We need the catch that keeps a pool cleaner's filter lid shut until a finger pushes it in. Origin: midway between the tops of two bosses for 2.9 mm tapping screws, 60 mm apart.

The lid's ledge has its edge 12.8 mm ahead of the screws and its top face 29.6 mm up, at the front of an opening 30.6 mm wide, which is open behind. Beside that opening the ledge's underside is 27.8 mm up. The finger reaches in from the front through a notch up to 100 mm wide, from 6 to 25 mm up. The catch must also close this notch against the pump's suction, between two cheeks 100.6 mm apart. A sill stands 12.3 mm ahead of the screws, up to a height of 1.5 mm.

Turned over with a full basket, the lid pulls on the catch with about 15 N. The lid must click shut by itself. Chlorinated water; 40,000 a year.

One springy piece can be catch, spring and cover for the notch, so I mould it in acetal, which bends repeatedly and needs no metal spring in the water.

A paddle 100 mm wide and 1.2 mm thick stands on a 2.4 mm foot with the two screw holes. It fills the space between the cheeks and ends 27.5 mm up, 0.3 mm under the ledge. In the middle a 30 mm wide hook rises through the opening. Its flat underside is 30 mm up, which leaves the lid 0.4 mm of play, and it bites 1.5 mm over the ledge. The sloped top lets the closing lid push it back.

The closing lid bends the paddle by 1.5 mm over 27.6 mm: 1.5 × 1.2 × 1.5 / 27.6² = 0.35% strain, with about 8 N at the hook. A finger frees the lid from lower down: in the middle of the notch, 13.1 mm above the foot, the same travel at the hook takes 3 × 1.2 × 1.5 / (13.1 × (3 × 27.6 − 13.1)) = 0.59% strain and about 29 N. That is a firm push, and acetal bears the strain repeatedly. The paddle leans forward by 0.7°, which is its draft in the mould.

The part in FreeCAD (millimetres):

```python
"""Latch. A springy paddle behind the finger notch; pushed in, its hook lets the lid go.

X points forward, z up. The point midway between the tops of the screw bosses is at (148, 0, 117).
"""

import math
import FreeCAD as App
import Part
from FreeCAD import Vector

SEAM = 0.3  # between the paddle and the ledge's edge
DRAFT = 0.7
CLEAR = {2.9: 3.3, 3: 3.4, 3.5: 3.9, 4: 4.5, 4.2: 4.6, 5: 5.5}
SIDES = (-1, 1)
LATCH_SCREW, LATCH_Z, LATCH_X, HOOK_Z, HOOK_BITE = (148, 30), 117, 160.5, 147, 1.5
LATCH_W = 100
LATCH_T = 1.2
HOOK_W = 30
PADDLE_TOP = 144.5


def tan(degrees):
    return math.tan(math.radians(degrees))


def oblong(a0, a1, b0, b1, z):
    return Part.makePolygon([Vector(a0, b0, z), Vector(a1, b0, z), Vector(a1, b1, z), Vector(a0, b1, z), Vector(a0, b0, z)])


def prism(corners, start, end):
    """The outline extruded."""
    points = [Vector(x, start, z) for x, z in corners]
    return Part.Face(Part.makePolygon(points + points[:1])).extrude(Vector(0, end - start, 0))


def latch_back(z):
    """The x of the paddle's back, which leans forward by the draft."""
    return LATCH_X - LATCH_T - (HOOK_Z - z) * tan(DRAFT)


x, y = LATCH_SCREW
paddle = lambda z0, z1: [(latch_back(z) + t, z) for z, t in ((z0, 0), (z0, LATCH_T), (z1, LATCH_T), (z1, 0))]
tip = LATCH_X + SEAM + HOOK_BITE
hook = [*paddle(HOOK_Z - 4, HOOK_Z)[:3], (tip, HOOK_Z), (tip, HOOK_Z + 0.6), (LATCH_X - 0.4, HOOK_Z + 3.5), (latch_back(HOOK_Z + 3.5), HOOK_Z + 3.5)]

foot_t = 2.4
foot_front = latch_back(LATCH_Z) + LATCH_T / 2
by = foot_t * tan(DRAFT)
foot = Part.makeLoft([
    oblong(x - 5, foot_front, -y - 7, y + 7, LATCH_Z),
    oblong(x - 5 + by, foot_front - by, -y - 7 + by, y + 7 - by, LATCH_Z + foot_t),
], True, True)

latch = prism(paddle(LATCH_Z, PADDLE_TOP), -LATCH_W / 2, LATCH_W / 2)
latch = latch.fuse(foot).removeSplitter()
latch = latch.fuse(prism(hook, -HOOK_W / 2, HOOK_W / 2)).removeSplitter()
for s in SIDES:
    latch = latch.cut(Part.makeCylinder(CLEAR[2.9] / 2, 3, Vector(x, s * y, LATCH_Z)))

result = latch
Part.show(result)
```
